A tubular hoop carries sensors high on a vehicle and must not sway sideways. Crossed bracing stiffens it; one brace runs through in one piece, and the other is made of two lengths that stop at it. This is the upper length.

Take the hoop's centreline as datum, with heights above ground; everything lies in the hoop's plane. One end meets the hoop's leg, a 36 mm tube, 433 mm out and 2,810 up, where the leg rises inward by 490 in 350. The other end meets the through brace, a 28 mm tube, on the centreline at 2,663 up. That brace falls by 0.34 towards the side where your part rises.

Allow 300 N along the part, either way. 40 a year, outdoors.

The two joints are 457 mm apart, centre to centre, and the load runs along the line between them. So this is a plain straight tube. I choose 28 x 2 mm in S235, the same diameter as the brace it meets, which makes an even joint.

The section is 163 mm², so 300 N gives about 2 MPa. With a radius of gyration of 9.2 mm, the slenderness is about 50, and buckling is no concern. Stiffness and an easily welded wall set the size, not strength.

The work is in the ends. Both are notched with hole saws 2 mm over the tube they meet: 38 mm at the hoop and 30 at the brace. Each saw is sunk 1 mm past the other tube's centre, so the saddle touches along its crown. At the brace the tubes cross at only 38 degrees, which makes that notch long.

The part in CadQuery (millimetres):

```python
"""Upper diagonal, along its own z axis: z = 0 is the centre of the joint with the hoop, and the through brace is at z = 457."""

import cadquery as cq

TUBE_D, BRACE_D, TUBE_WALL, SAW_OVER = 36, 28, 2, 2  # hole saws are 2 over the tube that they notch for
POST_X = 735
HOOP_Y = 2200
APEX_Z = 3010
HOOP = [(POST_X, 2030), (640, 2520), (290, APEX_Z)]


def other(p):
    return cq.Vector(-p.x, p.y, p.z)


def between(a, b, z):
    """The point at height z on the line from a to b."""
    return a + (b - a) * ((z - a.z) / (b.z - a.z))


def on(path, k, z):
    """A joint on straight k of a tube, at height z: its point and the tube's direction."""
    return between(path[k], path[k + 1], z), (path[k + 1] - path[k]).normalized()


def notch(joint, toward, d=TUBE_D, sink=SAW_OVER / 2):
    """The saw is sunk past the other tube's centre, so that the saddle touches along its crown."""
    point, axis = joint
    return point + axis.cross((toward - point).cross(axis)).normalized() * -sink, axis, d + SAW_OVER


hoop = [cq.Vector(x, HOOP_Y, z) for x, z in HOOP]
low, high = on(hoop, 0, 2440), on(hoop, 1, 2810)
cross_z = low[0].z + (high[0].z - low[0].z) * low[0].x / (low[0].x + high[0].x)
cross = (between(low[0], other(high[0]), cross_z), (other(high[0]) - low[0]).normalized())
notches = [notch(high, cross[0]), notch(cross, high[0], BRACE_D)]

# A straight tube is drawn along its own z axis
run = cross[0] - high[0]
frame = cq.Plane(origin=high[0], xDir=cq.Vector(0, -1, 0).cross(run), normal=run)

result = cq.Workplane("XY").circle(BRACE_D / 2).circle(BRACE_D / 2 - TUBE_WALL).extrude(run.Length)
for point, axis, saw in notches:
    origin = frame.toLocalCoords(point)
    direction = frame.toLocalCoords(point + axis) - origin
    result = result.cut(cq.Workplane(cq.Plane(origin=origin, normal=direction)).circle(saw / 2).extrude(70, both=True))
```
